The moving end of a robot track's cable chain must be held 93 mm above the carriage's deck, at the deck's rear edge; 120 pieces are needed a year. From that edge and the chain's centreline, the chain's end piece is screwed down by two M6 screws 32.5 mm in and 110 mm to either side, and its base reaches from 7.5 to 97.5 mm in; the deck has three M8 threads 36 mm in and 75 mm apart, and a 50 mm square rail crosses 75 to 125 mm in, 18 to 68 mm above the deck. Chain and cables hang out behind with up to 225 N at 850 mm, and in a crash they push 600 N along the track, 33 mm above their base.

The crossing rail leaves room for a foot in front of it and a shelf above it, so the bracket is a channel with its back at the deck's edge. The foot is 62 mm deep and stops 13 mm short of the rail. The shelf is 105 mm deep and passes 19 mm over the rail. Its flat starts 12 mm in, where the fold's curve ends, and supports all of the end piece but the rear 4.5 mm of its base, which overhang the curve.

The hanging chain gives 225 × 850 = 191 N m and the crash 600 × 126 = 76 N m. Even added together, they bend the full width beside the folds with 267,000/(260 × 6²/6) = 171 MPa, below S235's yield. The holes lie further in, where little bending is left.

The shelf hides the foot's screws, so it has three 15 mm holes above them; an M8 head of 13 mm passes through. Two M6 threads take the chain's end.

The plate is 260 mm wide, laser-cut and folded twice. The shelf's holes are drilled after folding, so they line up with the foot.

The part in OpenSCAD (millimetres):

```openscad
// Chain bracket. A channel on the deck's rear edge; the driver reaches its screws through holes in the shelf.

$fn = 96;
eps = 0.01;

SIDES = [-1, 1];
CLEAR_M8 = 9;
TAP_M6 = 6;
BEAM_H = 200;
BEAM_Z = 80;
BEAM_TOP = BEAM_Z + BEAM_H;
CROSS_H = 50;
CROSS_Z = 85;
RISER_H = 30;
RISER_Z = CROSS_Z + CROSS_H;
BLOCK_H = 70;
PAD_SEAT = 15;
RAIL_Z = BEAM_TOP + PAD_SEAT;
SHEET_T = 2;
RUNWAY_W = 260;
SHEET_HOLE_Y = 110;
MID_SHEET_L = 1310;
RUNWAY_Z = RISER_Z + RISER_H + SHEET_T;
CAR_REAR = -1000;
CAR_T = 35;
CAR_SEAT = 6;
CAR_Z = RAIL_Z + BLOCK_H - CAR_SEAT;
DECK = CAR_Z + CAR_T;
CHAIN_R = 160;
CHAIN_PITCH = 62.5;
LOWER_LINKS = 19;
UPPER_LINKS = 14;
SHACKLE_PIN = 60;
FIXED_X = -MID_SHEET_L / 2;
LOOP_X = FIXED_X - SHACKLE_PIN - LOWER_LINKS * CHAIN_PITCH;
TOW_X = LOOP_X + UPPER_LINKS * CHAIN_PITCH + SHACKLE_PIN;
SHELF_Z = RUNWAY_Z + 2 * CHAIN_R;
TOW_T = 6;
TOW_FOOT = 62;
TOW_SHELF = 105;
TOW_HOLE_X = 36;
TOW_HOLE_Y = [-75, 0, 75];
TOW_ACCESS = 15;
TOW_H = SHELF_Z - DECK;

// Hole down through a wall of the sheet whose top is at that point.
module drill(at, d) {
    translate([at[0], at[1], at[2] - TOW_T - eps])
        cylinder(d = d, h = TOW_T + 2 * eps);
}

// Area inside the channel's skin, set in from its outer face; both bends share their centres.
module channel(length, inset = 0) {
    hull() {
        for (z = [2 * TOW_T, TOW_H - 2 * TOW_T])
            translate([-2 * TOW_T, z])
                circle(2 * TOW_T - inset);
        translate([-length, inset])
            square([1, TOW_H - 2 * inset]);
    }
}

// The section of the sheet with square bends, inner radius TOW_T.
module folded() {
    difference() {
        channel(TOW_SHELF);
        channel(TOW_SHELF + eps, TOW_T);
        // the foot is shorter than the shelf
        translate([-TOW_SHELF - eps, -eps])
            square([TOW_SHELF - TOW_FOOT + eps, TOW_T + 2 * eps]);
    }
}

difference() {
    rotate([90, 0, 90])
        linear_extrude(height = RUNWAY_W, center = true)
            folded();

    // screws into the deck, and the driver's access above them
    for (x = TOW_HOLE_Y) {
        drill([x, -TOW_HOLE_X, TOW_T], CLEAR_M8);
        drill([x, -TOW_HOLE_X, TOW_H], TOW_ACCESS);
    }

    // tapped holes in the shelf
    for (s = SIDES)
        drill([s * SHEET_HOLE_Y, CAR_REAR - TOW_X, TOW_H], TAP_M6);
}
```
